This plate is the floor of a small racing quadcopter and ties its four motor arms together; 1,000 are needed a year. From the craft's centre, with y forward, the arms lie on top along the 45° diagonals, each 10.2 mm wide and 4 mm thick, held under a 1.5 mm clamp plate by M3 bolts at radii 21.6 and 36 mm, and each lifts with 10 N at radius 110 mm. The bolts go in from below, and their 5.7 mm button heads stand 1.65 mm proud of this floor; the inner four run on up to carry the circuit boards, on the standard 30.5 mm square. Four 5 mm standoffs with M3 threads stand at (±16.5, 37.5) and (±13.75, -37), and two upright camera walls, 1.5 mm thick with tabs 5.4 mm wide, enter at (±14.75, 31). A battery hangs below on two 20 mm straps, one ahead of the centre and one behind, and its plug passes the left edge between x -20.5 and -28.7, y ±7.8. Expect belly landings on dusty grass.

Opposite arms try to fold the craft upwards, which puts the floor in tension. The moment is 10 x 110 = 1,100 N mm; over the 5.75 mm between the middles of this plate and the clamp plate (1 + 4 + 0.75), that is about 190 N. A 12 mm ear under each arm, 2 mm thick and less its 3.2 mm hole, carries it at 11 MPa. I choose 7075-T6 sheet for its yield strength in landings, routed and anodised.

The centre stays solid, because the arms only meet there. Ahead and behind, paired windows leave a 5 mm rib for each strap to wrap. The sides stop at x ±18.5, 2 mm short of the plug. Inner corners where ears meet the body have a 1.2 mm radius, so they are not sharp notches. The wall slots are 6.6 x 1.7 mm. At 6.3 mm long the tabs' corners would just meet the rounded ends, with no clearance for anodising or a slightly thick sheet, and some tabs would jam; the longer slot gives each corner 0.06 mm.

The battery must stay off the bolt heads. The inner four leave only 24.8 mm between them, so on the bare plate a wider pack would be strapped against steel, and a belly landing could drive the heads into its cells. I therefore have a 3 mm rubber pad stuck under the plate before a pack goes on. It is cut to the plate's outline and windows, with 7 mm holes round the heads, stands 1.35 mm proud of them and adds about 10 g. The rubber is solid, because foam would flatten onto the heads.

The part in FreeCAD (millimetres):

```python
"""Bottom plate."""

import math
import FreeCAD as App
import Part
from FreeCAD import Vector

ARM_ANGLES = (315, 45, 135, 225)        # motors 1 to 4: rear right, front right, front left, rear left
PLATE_T = 2                             # a 3 mm rubber pad, stuck underneath, keeps the battery off the bolt heads
WALL_T = 1.5
M3_CLEAR = 3.2
STACK_PITCH = 30.5                      # the standard 30.5 x 30.5 board pattern
INNER_BOLT, OUTER_BOLT = STACK_PITCH / math.sqrt(2), 36
FRONT_POST, REAR_POST = (16.5, 37.5), (13.75, -37)
CAMERA_BAY = 28
PIVOT_Y = 31
WALL_X = (CAMERA_BAY + WALL_T) / 2
TAB_SLOT_L, TAB_SLOT_W = 6.6, 1.7       # the tab's corners clear the slot's round ends by 0.06
EAR_W = 12
EAR_END = 41.2
EAR_R = 5.5
CROTCH_R = 1.2
BOTTOM_HALF = [(0, 41, 12), (8, 43, 2), (10.6, 47.6, 1), (19.8, 40.3, 4), (18, 24, 0), (18.5, 12, 0), (18.5, -12, 0), (17.4, -24, 0),
               (17.8, -37.5, 4), (10.2, -45.4, 1.2), (9, -42.6, 1), (9, -39.6, 0.85), (7.2, -39.6, 0.85), (7.2, -43.3, 0.3), (0, -42.3, 20)]
TAIL_WINDOW = [(2.5, -35, 2), (8.6, -35, 3), (13.2, -29.5, 4), (13.2, -21.9, 1.5), (2.5, -11.2, 1.2)]
NOSE_WINDOW = [(2.5, 35, 2), (11, 35, 2), (11, 19.7, 1.5), (2.5, 11.2, 1.2)]     # a 20 mm battery strap goes round the rib of each pair of windows


def polar(radius, angle, across=0):
    """The point at that radius along a ray, and that far to its left."""
    c, s = math.cos(math.radians(angle)), math.sin(math.radians(angle))
    return radius * c - across * s, radius * s + across * c


def both(x, y):
    return [(x, y), (-x, y)]


def whole(half):
    """The corners of a symmetric outline."""
    return half + [(-x, y, r) for x, y, r in reversed(half) if x]


def rounded(corners):
    """A face from corners (x, y, radius)."""
    points = [Vector(x, y, 0) for x, y, r in corners]
    arcs = []                           # start, middle and end of each corner's arc
    for i, (x, y, radius) in enumerate(corners):
        p = points[i]
        if not radius:
            arcs.append((p, p, p))
            continue
        u = (points[i - 1] - p).normalize()
        v = (points[(i + 1) % len(points)] - p).normalize()
        half_angle = u.getAngle(v) / 2
        setback = radius / math.tan(half_angle)
        middle = (u + v).normalize() * (radius / math.sin(half_angle) - radius)
        arcs.append((p + u * setback, p + middle, p + v * setback))
    edges = []
    for i, (start, middle, end) in enumerate(arcs):
        if corners[i][2]:
            edges.append(Part.Arc(start, middle, end).toShape())
        edges.append(Part.LineSegment(end, arcs[(i + 1) % len(arcs)][0]).toShape())
    return Part.Face(Part.Wire(edges))


def slot(x, y):
    """A face for a wall's tab, long in y."""
    r = TAB_SLOT_W / 2
    h = TAB_SLOT_L / 2 - r
    a, b = Vector(x + r, y - h, 0), Vector(x + r, y + h, 0)
    c, d = Vector(x - r, y + h, 0), Vector(x - r, y - h, 0)
    return Part.Face(Part.Wire([
        Part.LineSegment(a, b).toShape(),
        Part.Arc(b, Vector(x, y + h + r, 0), c).toShape(),
        Part.LineSegment(c, d).toShape(),
        Part.Arc(d, Vector(x, y - h - r, 0), a).toShape(),
    ]))


ARM_BOLTS = [polar(radius, angle) for radius in (INNER_BOLT, OUTER_BOLT) for angle in ARM_ANGLES]
POSTS = both(*FRONT_POST) + both(*REAR_POST)
UP = Vector(0, 0, PLATE_T)


def ears():
    return [rounded([(*polar(along, angle, across), EAR_R)
                     for along, across in ((-EAR_END, -EAR_W / 2), (EAR_END, -EAR_W / 2),
                                           (EAR_END, EAR_W / 2), (-EAR_END, EAR_W / 2))])
            for angle in ARM_ANGLES[:2]]


plate = rounded(whole(BOTTOM_HALF)).extrude(UP)      # the body, from nose to tail
plate = plate.multiFuse([ear.extrude(UP) for ear in ears()]).removeSplitter()

crotches = []
for e in plate.Edges:
    c = e.CenterOfMass
    if (e.BoundBox.ZLength > PLATE_T / 2 and abs(c.x) < 20
            and abs(abs(abs(c.x) - abs(c.y)) - EAR_W / math.sqrt(2)) < 0.01):
        crotches.append(e)
plate = plate.makeFillet(CROTCH_R, crotches)

cutouts = []
for window in (TAIL_WINDOW, NOSE_WINDOW):
    for side in (1, -1):
        cutouts.append(rounded([(side * x, y, r) for x, y, r in window]).extrude(UP))
for x, y in both(WALL_X, PIVOT_Y):
    cutouts.append(slot(x, y).extrude(UP))
for x, y in ARM_BOLTS + POSTS:
    cutouts.append(Part.makeCylinder(M3_CLEAR / 2, PLATE_T, Vector(x, y, 0)))

result = plate.cut(cutouts)
Part.show(result)
```
